Thighs lean on a padded board at the back of this gym machine's frame. One cross member carries that board between the two uprights. Sizes are in the plane square to the uprights, from the midpoint between them.

- Uprights: flat oval steel tubes, 101.5 mm across the machine and 50.7 mm deep, with centres 405 mm to each side, toed in 3.4°. The member is welded to them.
- Two flat pad plates, 100 mm wide, are welded to its rear at 170 mm to each side. Their seats lie 222 mm behind the uprights' centres.
- The space between the uprights and the pad stays open for the user's view and for cleaning.
- Load: 800 N square onto the pad, shared by the plates.
- Welded into the frame, then powder coated.
- 300 a year.

The pad's seats lie 222 mm behind the uprights, so the member must reach back and then run straight across. One bent tube does this without the corner joints of a three-piece frame.

I use S235 flat oval tube, 69.75 × 38 × 3 mm, with its tall side flat against the pad plates. It bends the easy way, across its 38 mm depth, twice through 72° on a 120 mm radius, just over three times the depth. The bends begin 241 mm from the middle, so the plates, which end at 220 mm, sit on straight tube.

Each leg meets its upright about 386 mm out. With 400 N at each plate, bending is at most 400 N × 216 mm = 86 Nm, or 15 MPa.

The ends are coped to the uprights' oval with under 1 mm of play, for a sound weld. Vents of 8 mm go through the top and bottom edges, 190 mm to each side, clear of the bends.

The model, in CadQuery:

```python
"""Middle member."""

from math import cos, radians, sin, tan
import cadquery as cq

BIG, SMALL, WALL = (101.5, 50.7), (69.75, 38), 3  # flat oval tubes of 4 x 2 and 2 3/4 x 1 1/2 inch, at their low limit
VENT = 8
COPE = 14
MID_VENT = 190
HALF, TOE, LEAN = 428, 3.75, 26
SOLE = 5
HEEL_Y = 52
MID_S = 680
MID_X, MID_BOW, MID_TURN, MEMBER_R = 386, 203, 72, 120
MID_CORNER = MID_X - (MID_BOW - BIG[1] / 2) / tan(radians(MID_TURN))
MID_LEG = MID_BOW / sin(radians(MID_TURN)) - COPE

TILT = cq.Location((0, 0, 0), (1, 0, 0), -LEAN)
SIDE = cq.Location((HALF, 0, 0), (0, 0, 1), TOE)
HEEL = SIDE * cq.Location((0, HEEL_Y, SOLE + BIG[1] / 2))
UPRIGHT = HEEL * TILT
MIDDLE = cq.Location((0, *HEEL.toTuple()[0][1:])) * TILT
MID_MEMBER = MIDDLE * cq.Location((0, 0, MID_S))
MID_COPE = (BIG[0] + 1.4, BIG[1] + 0.3)
MID_COPE_AT = (MID_MEMBER.inverse * UPRIGHT * cq.Location((0, 0, MID_S))).toTuple()[0]


def outside(size):
    """The room that a long oval tube takes, to cope its neighbours with."""
    return cq.Workplane("XY").slot2D(*size).extrude(1500, both=True)


def bow(x, y, turn, leg, wall=WALL):
    """A member that runs straight between -x and x at y, and then turns forward."""
    c, s = cos(radians(turn)), sin(radians(turn))
    t = MEMBER_R * tan(radians(turn / 2))  # from a corner to the ends of its bend
    end = (x + leg * c, y + leg * s)
    bend = (x + t * c, y + t * s)
    path = (
        cq.Workplane("XY")
        .moveTo(*end)
        .lineTo(*bend)
        .tangentArcPoint((x - t, y), relative=False)
        .lineTo(-x + t, y)
        .tangentArcPoint((-bend[0], bend[1]), relative=False)
        .lineTo(-end[0], end[1])
    )
    return (
        cq.Workplane(cq.Plane(origin=(*end, 0), xDir=(0, 0, 1), normal=(c, s, 0)))
        .slot2D(*SMALL)
        .slot2D(SMALL[0] - 2 * wall, SMALL[1] - 2 * wall)
        .sweep(path)
    )


cope = (
    outside(MID_COPE)
    .rotate((0, 0, 0), (0, 0, 1), TOE * cos(radians(LEAN)))
    .translate(MID_COPE_AT)
)
vents = (
    cq.Workplane("XY", origin=(0, -MID_BOW, 0))
    .pushPoints([(-MID_VENT, 0), (MID_VENT, 0)])
    .circle(VENT / 2)
    .extrude(SMALL[0], both=True)
)

result = (
    bow(MID_CORNER, -MID_BOW, MID_TURN, MID_LEG)
    .cut(cope)
    .cut(cope.mirror("YZ"))
    .cut(vents)
)
```
